- Closes the top of a benchtop chiller, and leaves the coolant filler open to the user. x is from the middle, y forward from the rear, z above the bench, in mm.
- Side panels: outer faces x ±123, top edges z 409. At the rear they turn inward to x ±105.
- Rear wall: outer face y 1, M4 threads (±90, z 409).
- Front bezel: back at y 486.5, with two 8 mm pegs pointing rearward at x ±92, z 420. The wall behind it has its front face at y 484.75.
- Filler well centred at (−19, 315): flat rim, 132 mm across, at z 427. A foam ring, 116 mm bore, seals it when squeezed to 4 mm. The screw cap inside is about 72 mm across and is turned by hand.
- Spilled coolant must not get past the well. No lifting load.
- Service staff take the cover off.
- 2,000 a year.

With no lifting load, 1 mm steel is enough. The cover is laser-cut, bent to a shallow lid and powder-coated, as it is the face users see.

- Its underside lies at z 431, which squeezes the foam ring to 4 mm on the well's rim at z 427.
- The filler hole is 115 mm. That leaves about 21 mm beside the cap, more than the well leaves for fingers, and still covers the well's rim by 8.5 mm all round, where the foam seals.
- Rims 22 mm deep stiffen the lid. They end at z 410, which leaves a 1 mm seam above the side panels.
- The front rim has two 8.3 mm holes that slide over the bezel's pegs. The front therefore needs no screws, and two at the rear hold the cover.
- Those two sit at z 409, lower than the rim. A tab reaches down to z 396 for them, 208 mm wide, so it passes between the side panels' turned-in edges with 1 mm at each end.

CAD program (OpenSCAD, mm):

```openscad
// Top cover.

$fn = 96;

HALF_W = 123;
LENGTH = 486;
TOP_Z = 432;
SKIN = 1;
M4_CLEAR = 4.5;
SEAM_Z = 410;
SEAM_GAP = 1;
RETURN_X = 105;
TAB_Z = 396;
FILL_AT = [-19, 315];
FILL_HOLE = 115;
PEG_HOLE = 8.3;
COVER_PEGS = [[-92, 420], [92, 420]];
TOP_SCREWS = [[90, 409], [-90, 409]];

corner = 2 * SKIN;
rim = TOP_Z - corner - SEAM_Z;
eps = 0.01;

// Sketch plane in x and z that looks to the rear.
module wall(y) {
    translate([0, y, 0]) rotate([90, 0, 0]) children();
}

// Sketch plane in y and z that looks to the right.
module flank(x) {
    translate([x, 0, 0]) rotate([90, 0, 90]) children();
}

// Round holes through the skin.
module rounds(points, d) {
    for (at = points)
        translate([at[0], at[1], -eps])
            cylinder(d = d, h = SKIN + 2 * eps);
}

// A rectangular pad, centred on a point of its plane.
module pad(at, size, depth, radius = 0) {
    translate(at)
        linear_extrude(depth)
            if (radius > 0)
                offset(r = radius)
                    square([size[0] - 2 * radius, size[1] - 2 * radius], center = true);
            else
                square(size, center = true);
}

// A rectangle on the x axis with its two upper corners rounded.
module arch(width, height, radius) {
    hull() {
        translate([-width / 2, 0]) square([width, height - radius]);
        for (side = [-1, 1])
            translate([side * (width / 2 - radius), height - radius])
                circle(r = radius);
    }
}

// Sheet bent down at both sides, from the seam to the top.
module folded(span, width) {
    height = TOP_Z - SEAM_Z;
    linear_extrude(width)
        translate([0, SEAM_Z])
            difference() {
                arch(span, height, corner);
                translate([0, -eps])
                    arch(span - 2 * SKIN, height - SKIN + eps, corner - SKIN);
            }
}

module cover() {
    difference() {
        union() {
            wall(LENGTH - corner)
                folded(2 * HALF_W, LENGTH - 2 * corner);
            flank(corner - HALF_W)
                translate([LENGTH / 2, 0, 0])
                    folded(LENGTH, 2 * (HALF_W - corner));
            for (inner = [-HALF_W, HALF_W - SKIN])  // the side rims run on to close the corners
                flank(inner)
                    pad([LENGTH / 2, SEAM_Z + rim / 2], [LENGTH - 2.6, rim], SKIN);
            for (y = [SKIN, LENGTH])
                wall(y)
                    pad([0, SEAM_Z + rim / 2], [2 * HALF_W, rim], SKIN);
            wall(SKIN)
                pad([0, SEAM_Z], [2 * (RETURN_X - SEAM_GAP), 2 * (SEAM_Z - TAB_Z)], SKIN, radius = 5);
        }
        wall(SKIN) rounds(TOP_SCREWS, M4_CLEAR);
        wall(LENGTH) rounds(COVER_PEGS, PEG_HOLE);
        translate([0, 0, TOP_Z - SKIN]) rounds([FILL_AT], FILL_HOLE, $fn = 240);
    }
}

cover();
```
